An open driver's cab has a light sheet roof, whose underside lies 1,452 mm above the steel deck. At each rear corner something must hold it up, so 120 a year are needed. A back panel of thin sheet spans between the two, and on one of them a climbing driver pulls sideways with up to 1 kN, as high as 800 mm above the deck. The cab stands in wet tunnels and gets washed down.

The roof weighs little, so the driver's pull decides the size. Taken as a post held only at its foot, it sees 1 kN × 0.8 m = 800 N m.

A 50 × 50 × 3 square tube has a section modulus of about 8 cm³, which gives roughly 100 MPa. That is well inside the 235 MPa yield of mild steel, and the roof's support at the top lowers it further. Flat faces suit the job better than a round tube: the back panel and a handle for the driver weld straight on without shaping.

The tube is simply sawn square to 1,449 mm, with no holes. The deck closes its lower end when it is welded round. The roof can't close the upper end: its back edge is folded down 230 mm, only 5 mm behind the pillar, so no torch reaches the rear seam under the roof, and an open tube would let wash water in. A 50 × 50 × 3 plate therefore closes the top and makes up the full 1,452 mm. Its edges are chamfered for the weld, and it is welded round and ground flush before the roof goes on. The same piece serves left and right.

The part in build123d (millimetres):

```python
"""Rear pillar."""

from functools import cache
from build123d import *

SKIN = 2.66
T8 = 7.94
CUT = Mode.SUBTRACT
FRAME_TOP = 1087
DECK = FRAME_TOP + T8
CAB_TOP = 2550
PILLAR = 50
CAP = 3


def hollow_section(w, h, wall):
    RectangleRounded(w, h, 2 * wall)
    RectangleRounded(w - 2 * wall, h - 2 * wall, wall, mode=CUT)


@cache
def make_rear_pillar():
    # A plate welded on top keeps wash water out, for no torch reaches the rear seam under the roof
    with BuildPart() as part:
        with BuildSketch():
            hollow_section(PILLAR, PILLAR, 3)
        extrude(amount=CAB_TOP - SKIN - DECK - CAP)
        with BuildSketch(Plane.XY.offset(CAB_TOP - SKIN - DECK - CAP)):
            RectangleRounded(PILLAR, PILLAR, 6)
        extrude(amount=CAP)
    return part.part


result = make_rear_pillar()
```
